A vertical ball screw lifts one side of a wire frame, and its motor and thrust bearing need a seat inside the tower. With the screw's axis as datum, the seat rests on a level 50 × 50 rung whose centre line is 75 ahead; the rung's top slot takes M8 nuts, and brackets leave 126 of its width free. The motor hangs below: NEMA 34, 86 square, pilot 73 × 2, four holes 69.6 apart. A bearing housing 90 square stands above, with a 73 spigot 6 long and M6 threads on the same four holes. The two must share one centre within the coupling's 0.15. A stall pushes down the axis with 3.4 kN. 48 a year.

Motor and housing have to line up, so both centre in one bore of 73.05, cut right through. Their pilots take 2 and 6 of its depth, and a 10 mm plate holds both without their meeting.

The plate is S235, 145 × 100, and reaches from the rung's front edge to the back of the housing. Its 100 width leaves 13 to the bracket on each side. The load hangs 50 behind the rung: 3,400 × 50 = 170 N m on a section of 100 × 10 gives 102 MPa, well under yield.

Two 9 mm holes 60 apart sit over the rung's slot, and four of 6.6 pass the screws that clamp motor, plate and housing together. The outline is laser-cut. The pilot bore is finished by boring, since it sets the alignment.

The part in CadQuery (millimetres):

```python
"""Motor shelf."""

import cadquery as cq

SIDES = (-1, 1)
PROFILE = 50
HALF = PROFILE / 2
PLATE = 10
CLEAR = {3: 3.4, 4: 4.5, 5: 5.5, 6: 6.6, 8: 9, 10: 11, 12: 13}
SCREW_V = 100
STEPPER_HOLES = 69.6
STEPPER_PILOT = 73
STEPPER_SEAT = STEPPER_PILOT + 0.05
HOUSING = 90
SHELF = (100, SCREW_V + HOUSING / 2)
SHELF_SCREW = 30

SHELF_SPOTS = [(HALF - SCREW_V, k * SHELF_SCREW) for k in SIDES]
bore = STEPPER_SEAT

plate = (
    cq.Workplane("XY")
    .box(SHELF[1], SHELF[0], PLATE, centered=(False, True, False))
    .translate((-SCREW_V, 0, 0))
    .edges("|Z")
    .fillet(5)
    .faces(">Z")
    .workplane(origin=(0, 0, PLATE))
    .hole(bore)
    .pushPoints(SHELF_SPOTS)
    .hole(CLEAR[8])
    .rarray(STEPPER_HOLES, STEPPER_HOLES, 2, 2)
    .hole(CLEAR[6])
)

result = plate
```
